Cover for the inner end of a wheel axle on a tracked machine. It keeps mud and stones out of the chain drive behind.

- Datum: axle centre, on the outer face of a steel guide plate.
- Plate: a disc of R69 about a point 4 above the axle, cut off straight at 56 towards the machine's middle, where only a tail 50 high runs on. It has open windows above and below, reaching R52 about the same point and 46 to each side.
- Threads in the plate: M4 at 36 to each side, 4 above the axle.
- Under the cover: the axle's end stands out by 3 mm, with a retaining ring round it.
- Beside the cover: the machine's body, 7 mm from the plate.
- Towards the machine's middle a rail ends just under 60 mm from the axle at the closest; the cover must stay clear of it.
- Mud, sun, rain, thrown gravel; no other load.
- 4,000 a year.

There are only 7 mm between plate and body, and the axle's end takes 3 of them. I make a shallow dome 6.5 high with a 2 mm wall. That leaves 1.5 mm over the axle and 0.5 to the body. ASA stands sun and weather, and at 4,000 a year a simple two-plate mould pays.

The dome is centred 4 mm above the axle, like the plate's disc. Its radius of 66 covers the windows with 14 mm to spare and stays 3 mm inside the disc's edge. Towards the rail it is cut off straight at 55 mm, which is 1 mm inside the plate's own cut and still 9 mm past the windows. From a flat crown it falls in a gentle arc to a rim 2.6 high, so mud finds no ledge.

Screw heads on the dome would touch the body. Each therefore sits in a well, 8.4 wide at its foot, on a 2 mm floor that rests on the plate. The wells' walls and the rim are drafted to leave the mould.

The part in CadQuery (millimetres):

```python
"""Inner cover. The origin lies on the plate's face, 4 above the axle; x points to the rail and z to the machine's body."""

import cadquery as cq

CLEAR = {3: 3.4, 4: 4.5, 5: 5.5, 6: 6.6, 8: 9}  # ISO 273 clearance holes
GUIDE_CUT = 56
DOME_R, DOME_H, DOME_WALL, DOME_SCREW_R = 66, 6.5, 2, 36
AXLE_D = 20


def dome_form(w):
    crown, skirt = (AXLE_D / 2, DOME_H - w), (DOME_R - 0.1 - w, 2.6 - w)
    form = (
        cq.Workplane("XZ")
        .moveTo(0, 0)
        .lineTo(0, DOME_H - w)
        .lineTo(*crown)
        .tangentArcPoint(skirt, relative=False)
        .lineTo(DOME_R - w, 0)
        .close()
        .revolve(360, (0, 0), (0, 1))
    )
    beyond = (
        cq.Workplane(cq.Plane((GUIDE_CUT - 1 - w, 0, 0), (0, 1, 0), (1, 0, 0.05)))
        .rect(3 * DOME_R, 3 * DOME_R)
        .extrude(DOME_R)
    )
    return form.cut(beyond)  # clear of the rail


def screw_cones(r1, r2):
    cone = cq.Solid.makeCone(r1, r2, DOME_H)
    return (
        cq.Workplane("XY")
        .polarArray(DOME_SCREW_R, 0, 360, 2)
        .eachpoint(lambda loc: cone.moved(loc))
    )


room = dome_form(DOME_WALL).cut(screw_cones(6.2, 6.4))

screw_holes = (
    cq.Workplane("XY")
    .polarArray(DOME_SCREW_R, 0, 360, 2)
    .circle(CLEAR[4] / 2)
    .extrude(DOME_WALL)
)
cover = (
    dome_form(0)
    .cut(room)
    .cut(screw_cones(4.2, 4.4).translate((0, 0, DOME_WALL)))
    .cut(screw_holes)
)

result = cover
```
